A pool robot climbs tiled walls, held on by only 12 N of water thrust shared between four wheels. Its tyres must find a friction of at least 0.4 on wet tile, in chlorinated water and strong sun.

The wheel's seat is a drum 146 mm across and 22 mm wide. On the inner side stands a flange 151 mm across; on the outer side a separate ring closes the seat. Twelve small keys, 2 mm wide and 0.6 mm high, stand on the drum. Fitted, the tyre should roll at 160 to 163 mm, because speed and brush height depend on it. Lifted from the pool full of water, the robot may stand with 50 N on each wheel.

Tyres go on by hand, without glue, and must not creep round under drive. 80,000 a year.

Grip on wet tile and years of chlorine and sun point to EPDM, pressed and cured in a shut mould.

To hold without glue, the bore is moulded at 143 mm and stretched onto the 146 mm drum. That is 2.1%, easy by hand, and the tension presses the rubber over the wheel's keys so that it can't creep.

The tyre is 160 mm across as moulded and grows by nearly 3 mm when stretched, which just stays inside the rolling limit. It fills the seat's 22 mm, so flange and ring hold it sideways.

Sixty rounded ribs run straight across the tread, one every 8.4 mm, with grooves 1.8 mm deep between them. They give water a way out from under the contact. Below the grooves 6.7 mm of rubber remains. The section is the same over the whole width, so the tyre fits either way round.

CAD program (CadQuery, mm):

```python
"""Tyre."""

import math
import cadquery as cq

WHEEL_R = 80
FLANGE_W = 5.5
SEAT_R = 73  # under the tyre
TYRE_W, TYRE_RIBS, TYRE_GROOVE = 22, 60, 1.8
STRETCH = 1.5


def polar(r, angle):
    return r * math.cos(math.radians(angle)), r * math.sin(math.radians(angle))


pitch = 360 / TYRE_RIBS
outline = cq.Workplane("XY", origin=(0, 0, FLANGE_W)).moveTo(*polar(WHEEL_R - TYRE_GROOVE, -0.5 * pitch))
for k in range(TYRE_RIBS):
    outline = outline.threePointArc(polar(WHEEL_R, k * pitch), polar(WHEEL_R - TYRE_GROOVE, (k + 0.5) * pitch))

bore = cq.Workplane("XY", origin=(0, 0, FLANGE_W)).circle(SEAT_R - STRETCH).extrude(TYRE_W)
result = outline.wire().extrude(TYRE_W).cut(bore)
```
